- Closes the front end of a robot's frame between two upright side plates, and holds the deck's front edge and the nose plate with its hauling handle.
- Side plates: inner faces 83 mm either side of the centreline.
- Deck: lies on top, two M4 screws 68 mm either side of the centreline, 10 mm behind the nose plate's rear face.
- Nose plate: lies against the front, two M4 screws 40 mm either side, 10 mm below the deck's underside.
- All four screws go in from outside, up to 10 mm deep; the inside cannot be reached.
- Someone hauling with 300 N on the handle pulls each front screw with up to about 1.5 kN and twists the member with 19 N m.
- Mud and rain; 20 a year.

Twist and blind threads in two faces both point to a closed section. I use 20 x 20 x 2 tube in S235, sawn to 166 mm and welded between the side plates. Half of the 19 N m goes to each end, and the wall sees 9,500 / (2 x 18² x 2) = 7 MPa in shear. An open angle of the same sheet would twist far more.

The threads are M4 rivet nuts in 6 mm holes, each through one wall. A set nut reaches 10.5 mm inward, past the tube's middle, so a top nut and a front nut at the same place would collide. The screw positions, 68 and 40 mm, keep them 28 mm apart.

The holes are drilled in the frame's jig after welding, so that deck and nose plate line up with the rest of the frame. The tube is then powder coated with it.

The part in build123d (millimetres):

```python
"""Nose tube, about its middle: z runs across the robot from the centreline, y points up and -x forward."""

from build123d import *

TUBE, TUBE_WALL = 20, 2
PLATE_T = 3
NECK_Y = 86
RIVET_HOLE = {4: 6, 5: 7, 6: 9}
NOSE_SCREW_YS = (68, 40)
X, Y, Z = Vector(1, 0, 0), Vector(0, 1, 0), Vector(0, 0, 1)
CUT = Mode.SUBTRACT


def at(x=0, y=0, z=0, up=Z, across=None):
    """A place whose own z points along up."""
    return Location(Plane((x, y, z), x_dir=across or (Y if abs(up.X) > 0.9 else X), z_dir=up))


def holes(d, depth, *places):
    """A hole down from each place."""
    with Locations(*places):
        Cylinder(d / 2, depth, align=(Align.CENTER, Align.CENTER, Align.MAX), mode=CUT)


def square_tube(length, *hole_sets, size=TUBE, wall=TUBE_WALL):
    """A tube along z, centred on its length; each set of holes is (diameter, way, both walls or one, heights)."""
    with BuildPart() as piece:
        with BuildSketch():
            RectangleRounded(size, size, wall + 1)
            RectangleRounded(size - 2 * wall, size - 2 * wall, 1, mode=CUT)
        extrude(amount=length / 2, both=True)
        for d, way, through, heights in hole_sets:
            holes(d, size if through else size / 2, *[at(*(way * (size / 2) + Z * z), way) for z in heights])
    return piece.part


top, front = NOSE_SCREW_YS

result = square_tube(2 * (NECK_Y - PLATE_T), (RIVET_HOLE[4], Y, False, [-top, top]), (RIVET_HOLE[4], -X, False, [-front, front]))
```
